Design the panel that closes the lower case of a two-part cabinet and carries the upper case, about 430 kg when loaded. 300 a year; heated room, 35 to 65% humidity; boards up to 2440 x 1220 mm.

Datum: middle of the front edge, underside; mm.
- Side panels, 18 thick, have their outer faces at x = ±975. Dividers, 18 thick, are centred on x = ±300. The back fills y = 488 to 500. All stand 6 up into the panel.
- Post dowels, 8 in diameter, rise 12 at x = ±940, y = 30.
- The upper case is held by 5 mm screws. Four come down at x = ±220 and ±880, y = 26, and reach 18 into the panel. Four countersunk ones go up through it at x = ±260 and ±940, y = 458.
- Solid wood edgings are glued to the front and both ends.

Solid wood 500 mm deep would move about 5 mm with the seasons and break its glued edgings, so the core is plywood. It measures 1950 x 500 x 25 and comes out of one sheet.

With housings 6 deep, 19 mm remains above them. The front screws get their 18 mm of thread without breaking through.

Every cut is made from below, so the router needs one set-up. The divider housings are 18.2 wide and run from front to back; the edging hides their front ends. The housings for the sides and the back are open rebates along the edges. Dowel holes are 13 deep.

The pilots for the front screws are 3.5 mm and go right through, because their screws enter from the other face. The rear holes are 5.5 mm clearance holes, countersunk below.

The part in OpenSCAD (millimetres):

```openscad
// Base top.

$fn = 96;

WIDTH = 2000;
OVERHANG = 25;
DEPTH = 500;
POST = 60;
PLY = 18;
THICK_PLY = 25;
BACK_PLY = 12;
HOUSED = 6;
FIT = 0.2;
DIVIDER_X = 300;  // middle of a divider
CASE_X = WIDTH / 2 - OVERHANG;  // outer face of a side
INNER_X = CASE_X - PLY;  // its inner face
BACK_Y = DEPTH - BACK_PLY;
PLINTH_T = 30;  // thickness of the moulding round the cabinet's plinth
BEARER_W = 60;  // width of the timbers that run from front to back inside it
FRONT_FOOT_XS = [-880, -220, 220, 880];
FRONT_FOOT_Y = 26;
DOWEL_D = 8;
DOWEL_SHORT = 12;
STACK_X = WIDTH / 2 - PLINTH_T - BEARER_W / 2;  // the post dowels and outer rear screws
STACK_MID_X = 260;  // the inner rear screws
STACK_XS = [-STACK_X, -STACK_MID_X, STACK_MID_X, STACK_X];
STACK_DOWEL_Y = POST / 2;
STACK_SCREW_Y = BACK_Y - POST / 2;
STACK_SCREW = [5, 45];
RAIL_SCREW = [5, 60];
PILOT = [[3, 2.1], [3.5, 2.5], [4, 2.8], [5, 3.5]];
CLEAR = [[3, 3.4], [3.5, 4], [4, 4.5], [5, 5.5]];
eps = 0.01;

// the board, with housings for the back, the sides and the dividers
module board() {
    difference() {
        translate([-CASE_X, 0, 0])
            cube([2 * CASE_X, DEPTH, THICK_PLY]);
        translate([-CASE_X - eps, BACK_Y, -eps])
            cube([2 * CASE_X + 2 * eps, BACK_PLY + eps, HOUSED + eps]);
        for (side = [0, 1])
            mirror([side, 0, 0]) {
                translate([INNER_X, -eps, -eps])
                    cube([PLY + eps, DEPTH + 2 * eps, HOUSED + eps]);
                translate([DIVIDER_X - (PLY + FIT) / 2, -eps, -eps])
                    cube([PLY + FIT, DEPTH + 2 * eps, HOUSED + eps]);
            }
    }
}

module hole(d, depth = THICK_PLY + eps) {
    translate([0, 0, -eps])
        cylinder(d = d, h = depth + eps);
}

// 90 degree countersink, open at the underside
module csk_hole(d, csk_d) {
    hole(d);
    translate([0, 0, -eps])
        cylinder(r1 = csk_d / 2 + eps, r2 = 0, h = csk_d / 2 + eps);
}

difference() {
    board();

    // holes from the underside
    for (x = [-STACK_X, STACK_X])
        translate([x, STACK_DOWEL_Y, 0])
            hole(DOWEL_D, DOWEL_SHORT + 1);
    for (x = STACK_XS)
        translate([x, STACK_SCREW_Y, 0])
            csk_hole(lookup(STACK_SCREW[0], CLEAR), 2 * STACK_SCREW[0]);
    for (x = FRONT_FOOT_XS)
        translate([x, FRONT_FOOT_Y, 0])
            hole(lookup(RAIL_SCREW[0], PILOT));
}
```
